We need the top plate of a gantry column, 120 a year. The column is square tube, 160 mm outside with 6 mm wall, in mild steel. A beam bracket sits on the plate. Measured from the column's axis, the bracket has M12 threads at x ±120, y ±32 and 10 mm dowel holes at x ±120, y 0. Its screws come from below, outside the tube. Two ribs on each side, at y ±62, support whatever overhangs the tube; they reach 68 mm out from it. A bundle of seven cables and hoses passes up the middle, into a 60 mm grommet in the bracket. In the worst overrun the bracket tips sideways, along x, with 2.8 kN m and pushes the same way with 4 kN. The bracket must sit flat and return to the same place after removal. Indoor machine shop with coolant mist.

The plate has to turn a tube end into a flat, repeatable joint. Mild steel S235 welds to the tube, and a laser cuts the outline and openings.

It is 300 × 160 mm: as deep as the tube, and wide enough to cover the ribs and leave 30 mm outside the screws. The four holes are 13.5 mm, clearance for M12. Two 10 mm dowel holes fix the position, so the screws only clamp. The middle has a 60 mm hole, in line with the grommet's.

Tipping about one end, each of the two far screws pulls 2.8 × 10⁶ × 270 / (2 × (270² + 30²)) = 5.1 kN. Together they bend their overhang with 10.2 kN at 40 mm from the tube. Over 160 × 15.5 mm that is 64 MPa, even without the ribs. The end that the bracket tips about is bent harder: it is pressed down with 11.4 kN at 70 mm from the tube, less the near screws' 1.1 kN at 40 mm. That makes 117 MPa without the ribs, half of the steel's yield strength of 235 MPa.

Welding pulls the plate out of flat, so 15.88 mm stock is ground to 15.5 mm afterwards. The dowel holes are reamed then too, and the column is painted with the ground face and these holes masked, since paint there would spoil the seat.

CAD program (CadQuery, mm):

```python
"""Head plate."""

import cadquery as cq


def grid(xs, ys):
    return [(x, y) for x in xs for y in ys]


def both(size, about=0):
    return (about - size, about + size)


FACED_T = 15.5
CLEAR = {4: 4.5, 5: 5.5, 6: 6.6, 8: 9, 12: 13.5, 16: 17.5}
COLUMN = 160
HEAD_W = 300
HEAD_SCREWS = grid(both(120), both(32))
HEAD_DOWELS = grid(both(120), [0])
FRAME_DOWEL = 10
HEAD_BORE = 60  # cable way

result = (
    cq.Workplane("XY")
    .box(HEAD_W, COLUMN, FACED_T, centered=(True, True, False))
    .edges("|Z")
    .fillet(4)
    .faces(">Z")
    .workplane(origin=(0, 0, FACED_T))
    .hole(HEAD_BORE)
    .faces(">Z")
    .workplane(origin=(0, 0, FACED_T))
    .pushPoints(HEAD_SCREWS)
    .hole(CLEAR[12])
    .faces(">Z")
    .workplane(origin=(0, 0, FACED_T))
    .pushPoints(HEAD_DOWELS)
    .hole(FRAME_DOWEL)
)
```
